- Guides a sheet-steel carrier that moves up and down 8.2 mm on two fixed, bright steel posts, Ø8, 124 mm apart. One bush runs on each post.
- Carrier: 1.5 mm sheet with a 12.8 mm hole at each post. The posts' spacing varies a little, so the bush must find its place on the post before it is fixed.
- Free room: 6 mm above the sheet, 20 mm below it.
- The carrier is pushed by a crank whose line lies up to 8 mm off the middle when the load, 130 N, comes on. It must not jam.
- Beside a 105 °C heating plate; some ten strokes a day for years.
- Two in each machine, so 6,000 a year.

Jamming decides the length. With 8 mm of offset, a length of 18 mm and a friction of 0.15, the posts hold back 2 × 0.15 × 8 / 18 = 13% of the push, so the carrier keeps moving. The sheet's own 1.5 mm would jam. The 0.15 is for greased posts, so they get a heat-resistant grease at assembly. Dry, bronze on steel can reach 0.35, and the posts then hold back 2 × 0.35 × 8 / 18 = 31%: the carrier still moves, but stiffly.

I turn the bush from phosphor bronze, which runs well on steel and doesn't mind the heat. Bore, thread and flange are cut in one chucking, so they are square to each other. The bore is reamed to 8.08 mm.

A 16 mm flange, 2 mm thick, lies on the sheet, and 16 mm of the bush hang below with an M12 × 1 thread for a thin nut. Just under the flange, a neck of 10.6 mm passes the sheet. In the 12.8 mm hole it can shift 1.1 mm each way, so the bush settles on its post first and is tightened there. The neck also gives the thread a clean end.

With a round flange the bush could turn with the nut, and the post in its bore leaves nothing else to hold it by. So the flange has two milled flats, 15 mm across, for a spanner. With the bush shifted by its full 1.1 mm, a flat is still 7.5 − 1.1 = 6.4 mm from the hole's middle, so the flange just covers the hole.

The part in OpenSCAD (millimetres):

```openscad
// Guide bush.

$fn = 96;

T = 1.5;

// thread, bore, length under the flange, flange and its thickness
d = 12;
hole = 8.08;
length = 16;
flange = 16;
t = 2;

// across the flange's two flats, for a spanner
flats = 15;

root = d / 2 - 0.7;

// A round piece from its outline, as [radius, z].
module turned(profile) {
    rotate_extrude()
        polygon(profile);
}

intersection() {
    turned([
        [hole / 2, -length],
        [root, -length],
        [d / 2, 0.7 - length],
        [d / 2, -T],
        [root, -T],
        [root, 0],
        [flange / 2, 0],
        [flange / 2, t],
        [hole / 2, t]
    ]);
    // only the flange is wide enough to be cut
    cube([flats, 2 * flange, 3 * length], center = true);
}
```
